- Rear half of a robot's round head, a hollow cover with round ears. The head must lift off for service.
- Datum: ground, and the upright seam plane to the front half.
- Front half's outside at the seam, half width at height: 52 mm at 1,232, 95 at 1,275, 127 at 1,365, 95 at 1,460, closing at 1,500. An ear 66 mm in radius, centred at 1,374, adds 32 mm on each side.
- Neck: an aluminium ring of 96.5 mm outside diameter, centred on the seam plane, reaches up inside to 1,234 mm. It has two M3 threads at 1,226.5 mm height, which point outward 30 degrees behind the seam plane, one on each side.
- The torso's neck, 104 mm across, ends at 1,217.5 mm; a scarf covers the joint.
- Load: the head's own 0.9 kg, and knocks.
- 150 per year.

The seam runs through the middle of both ears. From there the ears only fall away toward the rear, so the whole half draws off one tool without an undercut. I form it from ABS with a 3 mm wall, trim it on the router and paint it together with the front.

From the seam it is 114 mm deep at 1,365 mm height and narrows to a cylinder of 52 mm radius at the neck. The wall leaves a bore there that is 98 mm wide at the seam and slides over the 96.5 mm ring with 0.75 mm on each side. The 1.5 degree draft draws the wall in behind the seam, so the gap is tightest about 35 degrees behind it, at 0.28 mm, and opens to 0.84 mm at the rear. The lower edge is at 1,218.5 mm, 1 mm above the torso's neck, so the two painted edges do not rub.

Two 3.4 mm holes meet the ring's threads. They are countersunk to 7.2 mm, so the screw heads lie flush under the scarf and do not catch the cloth. Nothing else pierces the shell.

CAD program (build123d, mm):

```python
"""Head back."""

import functools
import math
from bisect import bisect
from itertools import accumulate
from build123d import *

BODY_WALL = 3
SEAM_BOND = 0.19
DRAFT = 1.5  # at the seams
SEAM_Y = 5  # between front and back halves
NECK_JOINT_Z = 1218
NECK_GAP = 1
HEAD_ROWS = [
    (1198, 52, 52, 52, 2.0, 2.0),
    (1232, 52, 52, 52, 2.0, 2.0),
    (1241, 56, 58, 55, 2.0, 2.0),
    (1252, 71, 76, 67, 2.0, 2.0),
    (1275, 95, 100, 87, 2.0, 2.0),
    (1310, 116, 120, 105, 2.1, 2.0),
    (1365, 127, 130, 114, 2.1, 2.0),
    (1420, 118, 120, 105, 2.1, 2.0),
    (1460, 95, 96, 84, 2.0, 2.0),
    (1485, 62, 62, 55, 2.0, 2.0),
    (1497, 29, 29, 26, 2.0, 2.0),
    (1500, 5, 5, 5, 2.0, 2.0),
]
EAR_Z, EAR_R, EAR_RISE = 1374, 66, 32  # centre, radius where it fades into the head, height


def blend(rows, keys):
    """A function from 0..1 to a row, on curves through the rows that never overshoot them; keys are the columns that measure the way."""
    steps = [math.dist([a[k] for k in keys], [b[k] for k in keys]) for a, b in zip(rows, rows[1:])]
    run = [0, *accumulate(steps)]
    rates = [[(v - u) / h for u, v in zip(a, b)] for a, b, h in zip(rows, rows[1:], steps)]
    inner = [[3 * (g + h) / ((g + 2 * h) / p + (2 * g + h) / q) if p * q > 0 else 0 for p, q in zip(a, b)] for a, b, g, h in zip(rates, rates[1:], steps, steps[1:])]
    slopes = [rates[0], *inner, rates[-1]]

    def row(s):
        k = min(max(bisect(run, s * run[-1]) - 1, 0), len(steps) - 1)
        h = steps[k]
        t = (s * run[-1] - run[k]) / h
        return [(1 + 2 * t) * (1 - t) ** 2 * a + t * (1 - t) ** 2 * h * p + t * t * (3 - 2 * t) * b + t * t * (t - 1) * h * q for a, b, p, q in zip(rows[k], rows[k + 1], slopes[k], slopes[k + 1])]

    return row


def arch(turn, fullness):
    """Across (-1..1) and up (0..1) on a half section."""
    c, s = math.cos(turn * math.pi), math.sin(turn * math.pi)
    r = (abs(c) ** fullness + abs(s) ** fullness) ** (-1 / fullness)
    return r * c, r * s


class Skin:
    """Half of a sculpted body on one side of its seam. point(s, t) runs along the body with s and from seam to seam with t; pull points away from the seam."""

    def __init__(self, point, pull, sections, spots=20):
        self.point, self.pull, self.spots = point, Vector(pull), spots
        self.stations = [k / sections for k in (0, 0.4, *range(1, sections), sections - 0.4, sections)]  # closer at the ends
        self.middle = (point(0.5, 0) + point(0.5, 1)) / 2
        self.sense = 1
        self.sense = math.copysign(1, self.normal(0.5, 0.5).dot(self.pull))

    def normal(self, s, t, e=0.004):
        return (self.point(s + e, t) - self.point(s - e, t)).cross(self.point(s, t + e) - self.point(s, t - e)).normalized() * self.sense

    def at(self, s, t, inset=0):
        """A point of the skin, drawn in by the draft and inset from the outside."""
        point, out = self.point(s, t), self.normal(s, t)
        return point - out * inset - (out - self.pull * out.dot(self.pull)) * (point - self.middle).dot(self.pull) * math.tan(math.radians(DRAFT))

    @functools.cache
    def section(self, s, inset, past=0):
        """The arc at s from seam to seam, about the body's middle, and the corners that shut it."""
        points = [self.at(s, j / self.spots, inset) - self.middle for j in range(self.spots + 1)]
        a, b = points[0], points[-1]
        ways = [self.pull - self.normal(s, t) * math.tan(math.radians(DRAFT)) for t in (0, 1)]
        if s in (0, 1):  # the two ends are flat
            square = (b - a).cross(self.pull).normalized()
            points, ways = [p - square * (p - a).dot(square) for p in points], [w - square * w.dot(square) for w in ways]
        arc = Edge.make_spline(points, [ways[0] * (points[1] - a).length, -ways[1] * (points[-2] - b).length], parameters=list(range(self.spots + 1)), scale=False)
        return arc, [b, b - ways[1] * past, a - ways[0] * past, a] if past else [b, a]

    @functools.cache
    def solid(self, inset=0, past=0):
        """The loft, inset from the outside and running straight on past the seam."""
        sections = [self.section(s, inset, past) for s in self.stations]
        return Solid.make_loft([Wire([arc, *(Edge.make_line(p, q) for p, q in zip(corners, corners[1:]))]) for arc, corners in sections]).moved(Location(self.middle))

    def find(self, miss, s=0.5, t=0.5, inset=0):
        """s and t of the place where both numbers that miss(point) gives are zero."""
        for _ in range(30):
            (f, g), (fs, gs), (ft, gt) = (miss(self.at(s + a, t + b, inset)) for a, b in ((0, 0), (1e-4, 0), (0, 1e-4)))
            det = ((fs - f) * (gt - g) - (ft - f) * (gs - g)) * 1e4
            ds, dt = ((ft - f) * g - (gt - g) * f) / det, ((gs - g) * f - (fs - f) * g) / det
            s, t = s + max(-0.1, min(0.1, ds)), t + max(-0.1, min(0.1, dt))
            if abs(ds) + abs(dt) < 1e-7:
                break
        return s, t

    def seat(self, z, x=None, y=None, inset=0):
        """The tangent plane of an upright body at height z and at x (or at y, on its left side): its z points outward, its x is level."""
        s, t = self.find(lambda p: (p.X - x, p.Z - z)) if y is None else self.find(lambda p: (p.Y - y, p.Z - z), t=0.1)
        here = self.at(s, t, inset)
        out = (self.at(s + 0.001, t, inset) - here).cross(self.at(s, t + 0.001, inset) - here).normalized() * self.sense
        return Plane(here, Vector(0, 0, 1).cross(out), out)

    def level(self, z, inset=0, spots=24):
        """x and y along the section at height z, from the left seam to the right."""
        places = [self.find(lambda p: (p.Z - z, math.atan2(abs(p.Y - SEAM_Y), p.X) - math.pi * j / spots), t=j / spots, inset=inset) for j in range(1, spots)]
        return [(p.X, p.Y) for s, t in [(places[0][0], 0), *places, (places[-1][0], 1)] for p in [self.at(s, t, inset)]]

    def station(self, z):
        """s at which the seam of an upright body reaches height z."""
        return self.find(lambda p: (p.Z - z, p.Y - self.middle.Y), t=0)[0]

    def beside_seam(self, s, seam, away, inset):
        """The point at s that lies so far from seam 0 or 1."""
        near, far = seam, 0.5
        for _ in range(20):
            t = (near + far) / 2
            near, far = (t, far) if (self.at(s, t, inset) - self.middle).dot(self.pull) < away else (near, t)
        return self.at(s, t, inset)


def upright(rows, side, sections, spots=20, ears=False):
    """The front (side -1) or back (side 1) half of a body that is given by level rows."""
    row = blend(rows, (0, 1))

    def point(s, t):
        z, half, front, back, *full = row(s)
        across, up = arch(t, full[side > 0])
        x, y = half * across, (back if side > 0 else front) * up
        if ears and (r := math.hypot(y, z - EAR_Z) / EAR_R) < 1:
            x += math.copysign(EAR_RISE * (1 - r ** 2.8) ** 2, x)
        return Vector(x, SEAM_Y + side * (SEAM_BOND / 2 + y), z)

    return Skin(point, (0, side, 0), sections, spots)


CLEAR = {3: 3.4, 4: 4.5, 5: 5.5, 6: 6.6, 8: 9}  # clearance holes
FRONT, BACK = -1, 1
HEAD = {side: upright(HEAD_ROWS, side, 56, 32, ears=True) for side in (FRONT, BACK)}


def between(z0, z1):
    """All that lies between two heights."""
    return Solid.make_box(1000, 1000, z1 - z0, Plane((-500, -500, z0)))


def turned(profile):
    """A body of revolution about z from (radius, z) corners."""
    with BuildPart(mode=Mode.PRIVATE) as body:
        with BuildSketch(Plane.XZ):
            Polygon(*profile, align=None)
        revolve(axis=Axis.Z)
    return body.part


def wall_of(skin, wall, z0=None, z1=None):
    """The wall of a formed half, trimmed between two heights."""
    with BuildPart() as half:
        add(skin.solid())
        add(skin.solid(wall, 1), mode=Mode.SUBTRACT)
        if z0:
            add(between(z0, z1), mode=Mode.INTERSECT)
    return half.part


NECK_SCREW_RISE, NECK_SINK = 8.5, 7.2


def neck_seats(body, z):
    """Three screws round the neck, under the scarf: one in the front half, two in the back."""
    front, back = (body[half].level(z, spots=6) for half in (FRONT, BACK))
    return [Plane((x, y, z), (0, 0, 1), (x, y - SEAM_Y, 0)) for x, y in (front[3], back[1], back[5])]


HEAD_SEATS = neck_seats(HEAD, NECK_JOINT_Z + NECK_SCREW_RISE)
part = wall_of(HEAD[BACK], BODY_WALL, NECK_JOINT_Z + NECK_GAP / 2, 1600)
seats = HEAD_SEATS[1:]
d = CLEAR[3]
reach = 4
sink = NECK_SINK

mouth = [(d / 2, (d - sink) / 2), (sink / 2 + 0.5, 0.5), (0, 0.5)] if sink else [(d / 2, reach), (0, reach)]
drill = turned([(0, -reach), (d / 2, -reach), *mouth])
with BuildPart() as drilled:
    add(part)
    with Locations(*seats):
        add(drill, rotation=(0, 0, 45), mode=Mode.SUBTRACT)

result = drilled.part
```
